Along the mouth of a router's module bay, the module's metal underside must touch the shell at close intervals, to keep emissions in. Design the contact that does it; 3,000 a year.

It sits on a flat steel sill. Take heights from the sill's top and y from the shell's front edge. The sill is flat from y 10.5 to 30, where rivet tails begin, and 428 mm wide. A rolled lip in front of it ends at y 5.3 and is 3.6 high. The module comes in from the front over the lip, its underside at 3.6, and may have a square leading edge. It must not catch, and the contacts must spring back when it leaves. Keep the total upward force under 40 N, as the floor is thin sheet. Room air, up to 40 °C.

A square edge arriving at 3.6 mm must meet a slope and never a tip. So the fingers are rooted at the rear and point forward. Each rises at 30 degrees for 10 mm to a crest 5.2 mm high, then falls at 22 degrees to a tip at about 3.1, below the lip's top and 0.7 mm behind its end.

The module presses the crest down by 1.6 mm, 31% of its height. In 0.1 mm stainless spring steel, 4 mm wide, that takes about 0.35 N a finger, so 90 fingers push with some 32 N. Strip of 0.15 mm would push 3.4 times as hard and break the limit. The bending stress stays below 600 MPa, which hard 301 strip stands.

The pitch is 4.75 mm with slots of 0.75, and the strip is 426.75 mm long. A progressive die slits and forms it. The flat foot, 6 mm wide, is stuck down with conductive tape and ends ahead of the rivets.

The part in FreeCAD (millimetres):

```python
"""Finger strip. Its origin lies on the sill's top, 20.5 behind the shell's front edge, where the fingers leave the foot."""

import math

import FreeCAD as App
import Part
from FreeCAD import Vector

STRIP_T, STRIP_R = 0.1, 0.5
FINGER_PITCH = 4.75
FINGER_SLOT = 0.75
STRIP_HOLE = 1.5
STRIP_FOOT = 6
SILL_FINGERS = dict(count=90, rise=30, ramp=10, crest=52, tip=5.5)  # the tips slope too gently to lock on the module's edge


def on_bend(hinge, radius, slope):
    """The point of a bend where the sheet has this slope. A negative radius is below the hinge."""
    a = math.radians(slope)
    return hinge + Vector(0, radius * math.sin(a), radius * math.cos(a))


def along(distance, slope):
    """The way toward -y along a sheet that has this slope."""
    a = math.radians(slope)
    return Vector(0, -distance * math.cos(a), distance * math.sin(a))


def row(shape, pitch, count):
    """Copies of a shape along x, centred on it."""
    return [shape.translated(Vector((i - (count - 1) / 2) * pitch, 0, 0)) for i in range(count)]


def finger_strip(count, rise, ramp, crest, tip):
    """A foot, and toward -y a row of ramps, whose tips dip so that nothing can catch them."""
    length, width = count * FINGER_PITCH - FINGER_SLOT, FINGER_PITCH - FINGER_SLOT
    outer = STRIP_R + STRIP_T
    dip = rise - crest

    low = Vector(-width / 2, 0, outer)
    high = on_bend(low, -(STRIP_R + outer), rise) + along(ramp, rise)

    def bend(hinge, radius, start, end):
        return Part.Arc(
            on_bend(hinge, radius, start),
            on_bend(hinge, radius, (start + end) / 2),
            on_bend(hinge, radius, end),
        ).toShape()

    def line(start, end):
        return Part.LineSegment(start, end).toShape()

    tip_below = on_bend(high, STRIP_R, dip) + along(tip, dip)
    tip_above = on_bend(high, outer, dip) + along(tip, dip)
    profile = Part.Wire([
        bend(low, -outer, 0, rise),
        line(on_bend(low, -outer, rise), on_bend(high, STRIP_R, rise)),
        bend(high, STRIP_R, rise, dip),
        line(on_bend(high, STRIP_R, dip), tip_below),
        line(tip_below, tip_above),
        line(tip_above, on_bend(high, outer, dip)),
        bend(high, outer, dip, rise),
        line(on_bend(high, outer, rise), on_bend(low, -STRIP_R, rise)),
        bend(low, -STRIP_R, rise, 0),
        line(on_bend(low, -STRIP_R, 0), on_bend(low, -outer, 0)),
    ])
    finger = Part.Face(profile).extrude(Vector(width, 0, 0))
    fingers = row(finger, FINGER_PITCH, count)

    hole = Part.makeCylinder(STRIP_HOLE / 2, STRIP_T, Vector(0, STRIP_HOLE, 0))
    holes = row(hole, 2 * FINGER_PITCH, count // 2)

    foot = Part.makeBox(length, STRIP_FOOT, STRIP_T, Vector(-length / 2, 0, 0))
    return foot.multiFuse(fingers).cut(holes).removeSplitter()


result = finger_strip(**SILL_FINGERS)
Part.show(result)
```
